- Front wall of a medical robot's head. It steadies a sliding 10 mm tool shaft, aims an endoscope, and carries a mouthpiece's support.
- Datum: the tool line, and the front edge of the deck behind this piece.
- Deck: 8 mm thick, mid-plane 53 mm below the line. In its edge: M4 threads at y = 0 and ±40, 3 mm dowels at ±48.
- Two brackets on the deck, with M4 threads at y = ±46, 25 mm below the line.
- Shaft's bush: 13 mm bore on the line. It leaves the shaft 0.3 mm of play all round; bearings on a carriage behind aim the shaft. Endoscope: 8 mm, 14 mm above it.
- Support: four M4 studs, 8 mm long, at y = ±23, 48.5 and 75.5 mm below.
- Nose cover: M3 screws 9 mm ahead of the deck, into flanks at y = ±54 (31 and 64 mm below) and a top 21 mm above (y = ±32).
- Load: 50 N down, 244 mm ahead of the deck.
- 10 a year.

The carriage's bearings alone aim the shaft, and the bush only steadies it. The endoscope takes its aim from this piece, and must lie parallel to the shaft, 14 mm above it. So both bores are cut in one setting, square to the face that meets the deck, through one plate. It is milled from aluminium 6061-T6, 16 mm thick, which holds the endoscope over two diameters. That leaves 3.4 mm of metal between the bores. A nylon M3 set screw from the top fixes the endoscope without denting it.

The thickness also serves the cover, whose M3 screws go into the plate's edges, 7 mm behind the front face.

An 8 mm deck edge alone can't keep the plate upright. The load makes 50 × 244 = 12.2 N m. The bracket screws sit 28 mm above the deck's mid-plane, so each pulls about 220 N, which an M4 carries easily.

Two dowels place the plate, and the screws only clamp. The plate narrows from 108 to 84 mm towards the top. Below the tool line it has a window of 66 × 26 mm.

The part in OpenSCAD (millimetres):

```openscad
// Bulkhead. Guides the arm, and holds endoscope, ring support and nose cover. Origin on the tool line, at its front face.

$fn = 96;
eps = 0.01;

SIDES = [-1, 1];
PITCH_M3 = 0.5;  // ISO metric coarse
CLEAR_M4 = 4.5;
LEAD_IN = 0.5;
DOWEL_SLIP = 3.02;

function corners(x, y, cx = 0, cy = 0) = [for (i = SIDES, j = SIDES) [cx + i * x, cy + j * y]];

DECK_Z = 966;
DECK_T = 8;
DECK_TOP = DECK_Z + DECK_T;
NOSE_SCREW_X = -249;
NOSE_SCREWS_Z = [959, 992];
NOSE_TOP_SCREW_Y = 32;
DECK_X = [-240, 318];
BULKHEAD_T = 16;
BULKHEAD_Y = 54;
BULKHEAD_TOP_Y = 42;
BULKHEAD_Z = [942, 1003, 1044];
BULKHEAD_SCREWS_Y = [-40, 0, 40];
BULKHEAD_X = DECK_X[0] - BULKHEAD_T;
BULKHEAD_DOWEL_Y = 48;
GUSSET_Y = 46;
GUSSET_SCREW_UP = 24;
TOOL_Z = 1023;
BUSH_D = 13;
SCOPE_D = 8;
SCOPE_Z = 1037;
SUPPORT_Z = 961;
SUPPORT_SCREWS = corners(23, 13.5, 0, SUPPORT_Z);

INSIDE_NOSE = NOSE_SCREW_X - BULKHEAD_X;

low = BULKHEAD_Z[0] - TOOL_Z;
step = BULKHEAD_Z[1] - TOOL_Z;
top = BULKHEAD_Z[2] - TOOL_Z;
half = [[BULKHEAD_Y, low], [BULKHEAD_Y, step], [BULKHEAD_TOP_Y, step + 14], [BULKHEAD_TOP_Y, top]];

// A hole that enters at the origin and runs along +z.
module drill(d, depth, lead_in = 0) {
    translate([0, 0, -eps]) {
        cylinder(d = d, h = depth + eps);
        if (lead_in > 0)
            cylinder(r1 = d / 2 + lead_in + eps, r2 = d / 2 - eps, h = lead_in + 2 * eps);
    }
}

// Holes through the plate, at [y, z] points.
module drill_through(points, d, lead_in = 0) {
    for (p = points)
        translate([0, p[0], p[1]])
            rotate([0, 90, 0])
                drill(d, BULKHEAD_T + eps, lead_in);
}

// Blind thread, its core hole two and a half pitches deeper.
module tap(d, pitch, depth) {
    drill(d, depth);
    drill(d - pitch, depth + 2.5 * pitch);
}

// Rounds all corners, outer and inner.
module rounded(radius) {
    offset(r = -radius) offset(delta = radius)
        offset(r = radius) offset(delta = -radius)
            children();
}

module face() {
    difference() {
        rounded(6.5)
            polygon(concat(half, [for (i = [len(half) - 1 : -1 : 0]) [-half[i][0], half[i][1]]]));
        translate([0, DECK_TOP + 20 - TOOL_Z])
            offset(r = 8)
                square([66 - 2 * 8, 26 - 2 * 8], center = true);
    }
}

difference() {
    rotate([90, 0, 90])
        linear_extrude(BULKHEAD_T)
            face();

    drill_through([[0, 0]], BUSH_D, LEAD_IN);
    drill_through([[0, SCOPE_Z - TOOL_Z]], SCOPE_D + 0.1);
    translate([BULKHEAD_T / 2, 0, top])
        rotate([180, 0, 0])
            drill(3, BULKHEAD_Z[2] - SCOPE_Z);
    drill_through([for (y = BULKHEAD_SCREWS_Y) [y, DECK_Z + DECK_T / 2 - TOOL_Z]], CLEAR_M4);
    drill_through([for (s = SIDES) [s * GUSSET_Y, DECK_TOP + GUSSET_SCREW_UP - TOOL_Z]], CLEAR_M4);
    drill_through([for (s = SIDES) [s * BULKHEAD_DOWEL_Y, DECK_Z + DECK_T / 2 - TOOL_Z]], DOWEL_SLIP);
    drill_through([for (p = SUPPORT_SCREWS) [p[0], p[1] - TOOL_Z]], 4);

    for (s = SIDES) {
        for (z = NOSE_SCREWS_Z)
            translate([INSIDE_NOSE, s * BULKHEAD_Y, z - TOOL_Z])
                rotate([s * 90, 0, 0])
                    tap(3, PITCH_M3, 8);
        translate([INSIDE_NOSE, s * NOSE_TOP_SCREW_Y, top])
            rotate([180, 0, 0])
                tap(3, PITCH_M3, 8);
    }
}
```
